To reach chips deep inside machines, an air blow gun needs a nozzle that ends at least 450 mm beyond its clamp nut, passes between parts 8 mm apart and sends the jet 10 to 20° off line. Measured from the face of the gun's outlet fitting, the nozzle enters a 6.1 mm socket 16 mm deep, is gripped by an olive for 6 mm tube centred 1.1 mm outside, and leaves the nut's 6.2 mm bore at 7.8 mm. It carries up to 505 L/min, metered upstream by holes of 7.6 mm² in all, in damp and oily air; the shop makes 50,000 a year and can't swage.

The socket and olive fix the outside at 6 mm, which also clears the 8 mm gap when the bend is turned along it. A 1 mm wall leaves a 4 mm bore of 12.6 mm², well over the 7.6 mm² upstream, so the metering holes stay the narrowest place. Its section modulus of 17 mm³ lets it take about 7 N sideways at the tip before it yields, and users must treat it accordingly.

Stainless 304 resists the damp and polishes well. The root is straight for 467 mm, so olive and socket grip a true cylinder. Then comes a 14° bend of 60 mm radius, ten diameters, and a 39 mm straight that settles the jet's direction. Measured along its line, the tube reaches 497 mm past the nut.

Over the last 7 mm the outside is ground down to 5.2 mm, which eases the tip into gaps. The bore stays 4 mm, and 0.6 mm of wall remains.

Three 3.2 mm holes are drilled right across the tube, 10, 15 and 20 mm from the end and each turned 60° from the last, because the metering holes hold back no pressure once the flow stops. With the open end as the only way out, a tip pressed on skin with 8.3 bar in the line would build up to all 8.3 bar, four times the 2.1 bar (30 psi) that OSHA 1910.242(b) allows in the USA, and could drive air into the body. The holes' six mouths, 48 mm² in all, have room for the 505 L/min (10 g/s) that flows at 8.3 bar: 0.6 bar at the mouths drives out about 12.6 g/s with a discharge coefficient of 0.7. Holes of 2.2 mm would pass only 6 g/s on the same sum. The air's speed can still take a blocked tip past the limit: to carry 10 g/s, the 4 mm bore needs at least 2.4 bar ahead of the holes, speed included, and a stream that reached the tip unslowed would press on the skin with all of it. The holes cost the jet a good part of its air; how much, and the pressure at a blocked tip, are still to be measured. The tube mustn't be sold until a blocked tip is shown to stay below 2.1 bar with 8.3 bar in the line.

The part in CadQuery (millimetres):

```python
"""Nozzle tube."""

from math import radians, tan
import cadquery as cq

SPIGOT_FACE = 9
PILOT = 16
NUT_LENGTH = 16
NUT_GAP = 0.8
TUBE_D, TUBE_WALL, TUBE_STRAIGHT, TUBE_BEND, TUBE_BEND_R, TUBE_TIP = 6, 1, 451, 14, 60, 39
TAPER_D, TAPER_LENGTH = 5.2, 7
RELIEF_D, RELIEF_AT, RELIEF_TURN = 3.2, (10, 15, 20), 60  # cross holes, measured from the end; they vent a blocked tip


def slope(degrees):
    return tan(radians(degrees))


def turned(outline):
    """A solid of revolution about z, from (diameter, z) corners."""
    return (
        cq.Workplane("XZ")
        .polyline([(d / 2, z) for d, z in outline])
        .close()
        .revolve(360, (0, 0, 0), (0, 1, 0))
    )


TUBE_BORE = TUBE_D - 2 * TUBE_WALL
BEND_START = NUT_GAP + NUT_LENGTH - SPIGOT_FACE + TUBE_STRAIGHT - TUBE_BEND_R * slope(TUBE_BEND / 2)

straight = (
    cq.Workplane("XY", origin=(0, 0, -PILOT))
    .circle(TUBE_D / 2)
    .circle(TUBE_BORE / 2)
    .extrude(PILOT + BEND_START)
)

bend = (
    cq.Workplane("XY", origin=(0, 0, BEND_START))
    .circle(TUBE_D / 2)
    .circle(TUBE_BORE / 2)
    .revolve(TUBE_BEND, (-TUBE_BEND_R, 0, 0), (-TUBE_BEND_R, -1, 0))
)

tip = turned([(TUBE_BORE, 0), (TUBE_D, 0), (TUBE_D, TUBE_TIP - TAPER_LENGTH), (TAPER_D, TUBE_TIP), (TUBE_BORE, TUBE_TIP)])
for k, back in enumerate(RELIEF_AT):
    hole = cq.Workplane("YZ", origin=(0, 0, TUBE_TIP - back)).circle(RELIEF_D / 2).extrude(TUBE_D, both=True)
    tip = tip.cut(hole.rotate((0, 0, 0), (0, 0, 1), k * RELIEF_TURN))
tip = (
    tip
    .translate((0, 0, BEND_START))
    .rotate((-TUBE_BEND_R, 0, BEND_START), (-TUBE_BEND_R, -1, BEND_START), TUBE_BEND)
)

result = straight.union(bend).union(tip)
```
